- Raises a carriage on a column when its knob is turned. The carriage hangs from a cap that rests on this part.
- Column: fixed bronze nut, M12 × 1.75, 20 long, flush with the column's top; below it the well is 14 wide and ends 95 below that top.
- Cap: roof 10 thick, bore 14 H7, with a loose washer 2 thick, 14.2 × 22, under it.
- Knob: steel hub 18 in diameter, bore 10 H7, 18 deep, M5 set screw 9 above its lower face.
- Travel: 70, with a firm stop at the bottom and at least 18 of the nut engaged at the top.
- Load: 55 N, or 205 N with a hand on the arm. It must not run down by itself.
- The knob must turn freely with the cap in place, and must not pull off.
- 60 a year.

Travel sets the length: 70 mm plus the nut's 20 mm makes 90 mm below the collar. The tip's chamfer takes 1 mm of that, so 19 mm of the nut stays engaged at the top. Fully down, the tip is still 5 mm short of the well's floor, and the collar lands on the column as the stop.

The thread's lead angle is atan(1.75/(π × 10.9)) = 2.9°, below the friction angle of greased steel on bronze, so the load can't turn it.

I turn it from C45 bar. The weakest section is the 9.4 mm thread relief, where 205 N gives 3 MPa. The collar, 22 × 5 mm, matches the washer it carries.

Above it a 13.94 mm journal runs in the cap. At 12.2 mm long it is 0.2 mm longer than washer and roof together. The knob seats on its end, so it can't clamp the cap.

The knob's stud is 9.97 mm, 16 mm long. A milled flat only 6 mm long takes the set screw, and its two shoulders keep the knob from pulling off.

CAD program (CadQuery, mm):

```python
"""Height screw. Origin on the collar's top, which carries the cap."""

import cadquery as cq

PITCH = {3: 0.5, 4: 0.7, 5: 0.8, 6: 1, 8: 1.25, 10: 1.5, 12: 1.75}
RELIEF = {12: 9.4}  # DIN 76 thread relief
LEAD_IN, EDGE = 0.5, 1  # chamfers
CAP_ROOF = 10
HEIGHT_M, HEIGHT_THREAD_L = 12, 90
HEIGHT_COLLAR_D = 22
HEIGHT_COLLAR_T = 5
THRUST_T = 2
HEIGHT_JOURNAL_D, HEIGHT_JOURNAL_PLAY, HEIGHT_END_PLAY = 14, 0.06, 0.2
HEIGHT_JOURNAL_L = THRUST_T + CAP_ROOF + HEIGHT_END_PLAY
KNOB_BORE = 10
KNOB_STUD_L = 16
KNOB_PLAY = 0.03
KNOB_SCREW_H = 9
KNOB_FLAT_Y, KNOB_FLAT_L = 4, 6  # the set screw stands on this flat, between its two shoulders

tip = -HEIGHT_COLLAR_T - HEIGHT_THREAD_L
relief, stud = -HEIGHT_COLLAR_T - 2 * PITCH[HEIGHT_M], KNOB_BORE - KNOB_PLAY

screw = (
    cq.Workplane("XY", origin=(0, 0, tip))
    .circle(HEIGHT_M / 2)
    .extrude(relief - tip)
    .faces(">Z")
    .workplane()
    .circle(RELIEF[HEIGHT_M] / 2)
    .extrude(-HEIGHT_COLLAR_T - relief)
    .faces(">Z")
    .workplane()
    .circle(HEIGHT_COLLAR_D / 2)
    .extrude(HEIGHT_COLLAR_T)
    .faces(">Z")
    .workplane()
    .circle((HEIGHT_JOURNAL_D - HEIGHT_JOURNAL_PLAY) / 2)
    .extrude(HEIGHT_JOURNAL_L)
    .faces(">Z")
    .edges()
    .chamfer(LEAD_IN)
    .faces(">Z")
    .workplane()
    .circle(stud / 2)
    .extrude(KNOB_STUD_L)
    .faces("<Z or >Z")
    .edges()
    .chamfer(EDGE)
)

flat = cq.Workplane("XY", origin=(0, KNOB_FLAT_Y, HEIGHT_JOURNAL_L + KNOB_SCREW_H)).box(
    KNOB_BORE, KNOB_BORE - KNOB_FLAT_Y, KNOB_FLAT_L, centered=(True, False, True)
)

result = screw.cut(flat)
```
